In a small worm gear drive, a ball bearing of 8 x 22 x 7 mm sits flush in the outer face of a cast lug and must be kept from moving outward under a thrust of up to 450 N. From the bearing's axis the lug's face extends 14 mm to one side, 16 mm to the other and at least 23 mm up and down; the bearing's inner ring, 12.5 mm across, turns with an 8 mm shaft that may pass through, and an 18 mm pulley hub begins 3 mm outside the face. The drive is greased and closed in; 800 are needed a year.

The part must hold the outer ring and leave the turning inner ring free, within 3 mm. A flat plate does that. It is laser-cut from 2 mm stainless steel, which needs no coating and stays 1 mm clear of the pulley.

Its 17 mm bore overlaps the outer ring by 2.5 mm all round and clears the inner ring by 2.25 mm. The plate is 29 mm square with 4 mm corners and overhangs the lug's near side by only 0.5 mm.

Two M3 screws stand on one diagonal, 14.6 mm from the axis, where the square has room outside both bearing and hub. Each takes 225 N. The plate bends across the other diagonal: 225 N × 8.4 mm over 20.7 × 2² / 6 mm³ gives about 140 MPa, below the 205 MPa at which this steel yields.

The part in build123d (millimetres):

```python
"""Worm cap."""

from build123d import *

CLEAR = {2.5: 2.9, 3: 3.4, 4: 4.5, 5: 5.5, 6: 6.6, 8: 9, 10: 11}
WORM_CAP, WORM_CAP_T, WORM_CAP_SCREW = 29, 2, 10.3
DOWN = (Align.CENTER, Align.CENTER, Align.MAX)
BOTH = (-1, 1)


def holes(places, d, depth):
    """Holes that run down the z axis of each place."""
    with Locations(*places):
        Cylinder(d / 2, depth, align=DOWN, mode=Mode.SUBTRACT)


WORM_CAP_SCREWS = [Pos(s * WORM_CAP_SCREW, s * WORM_CAP_SCREW, WORM_CAP_T) for s in BOTH]

with BuildPart() as cap:
    with BuildSketch():
        RectangleRounded(WORM_CAP, WORM_CAP, 4)
        Circle(8.5, mode=Mode.SUBTRACT)
    extrude(amount=WORM_CAP_T)
    holes(WORM_CAP_SCREWS, CLEAR[3], WORM_CAP_T)

result = cap.part
```
